On the outer side of a robot's track, this part joins the free ends of five fixed axles, three of them with rollers, and covers the wheels.

Datum: midway between the two wheel axes; x forward, z up.

- Wheel axes at x = ±160; wheels 112 across. The belt's lugs reach 74 mm from the axes.
- Axle ends: flat, with M5 threads, at (-70, -34), (0, -34), (70, -34), (-50, 36) and (50, 36).
- At the front, a hub with a 76 mm flange is already in place, and the part must pass over it.
- At the rear, a 28 mm boss sticks through. It moves 18 mm forward and 2 back from x = -160.
- Two screws behind the rear wheel, 32 above and below its axis, are turned with a key through 8 mm holes in the wheel, within ±2 mm of the running place.
- Another track swings past outside: part and screw heads must stay within 5 mm of the axle ends.
- An axle brings up to 135 N. Twenty a year.

With 5 mm for plate and screw heads, thickness decides first. A button head takes 2.75 mm, so 2 mm sheet fits. It is enough, because the load lies in its plane: 135 / (5 x 2) = 13.5 MPa at a screw. I choose 6061-T6, laser-cut flat and anodised; nothing needs bending.

The outline is a slot shape, 432 x 112 mm. It covers the wheels to their rims and leaves the lugs 18 mm proud, so the plate stays off the floor.

The openings follow the order of assembly. A 78 mm hole passes over the front hub's flange. At the rear, a slot 30 wide and 50 long lets the boss travel its full 20 mm with 1 mm round it. Two 12 mm holes give the key its 8 mm way over ±2 mm of wheel position, so the belt can be tensioned with the plate on. Five 5.5 mm holes take the axles' screws.

The model, in CadQuery:

```python
"""Main track plate, drawn flat: x forward, y up (the brief's z), thickness along z."""

import cadquery as cq

FRONT_X = 160
REAR_X = -160
MAIN_CENTRES = FRONT_X - REAR_X
WHEEL_R = 56
FLANGE_D = 76
WHEEL_PCD = 64
KEY_HOLE = 8
PLATE_D = 112
ROLLER_D = 44
MAIN_PLATE_T = 2
SPACER_X, SPACER_UP, ROLLER_DOWN = 70, 36, WHEEL_R - ROLLER_D / 2
UPPER_SPACER_X = 50  # here the upper screws' heads lie off the paths of the screw heads on the track that swings past
SLACKEN, TAKE_UP = 18, 2  # the rear wheel's travel forward and back from its running place
DRIVE_BOSS = 28
CLEAR = {3: 3.4, 4: 4.5, 5: 5.5, 6: 6.6, 8: 9}
SIDES = (1, -1)


def tension_slot(plate, x, y, d):
    """The slot in which a round of d at (x, y) moves with its wheel."""
    return plate.pushPoints([(x + (SLACKEN - TAKE_UP) / 2, y)]).slot2D(SLACKEN + TAKE_UP + d, d)


MAIN_ROLLERS = [(k * SPACER_X, -ROLLER_DOWN) for k in (-1, 0, 1)]
MAIN_SPACERS = [*MAIN_ROLLERS, (-UPPER_SPACER_X, SPACER_UP), (UPPER_SPACER_X, SPACER_UP)]
CARRIER_SCREWS = [(REAR_X, s * WHEEL_PCD / 2) for s in SIDES]

profile = (
    cq.Workplane("XY")
    .slot2D(MAIN_CENTRES + PLATE_D, PLATE_D)
    .pushPoints([(FRONT_X, 0)])
    .circle(FLANGE_D / 2 + 1)
)
result = (
    tension_slot(profile, REAR_X, 0, DRIVE_BOSS + 2)
    .pushPoints(MAIN_SPACERS)
    .circle(CLEAR[5] / 2)
    .pushPoints(CARRIER_SCREWS)
    .circle(KEY_HOLE / 2 + TAKE_UP)
    .extrude(MAIN_PLATE_T)
)
```
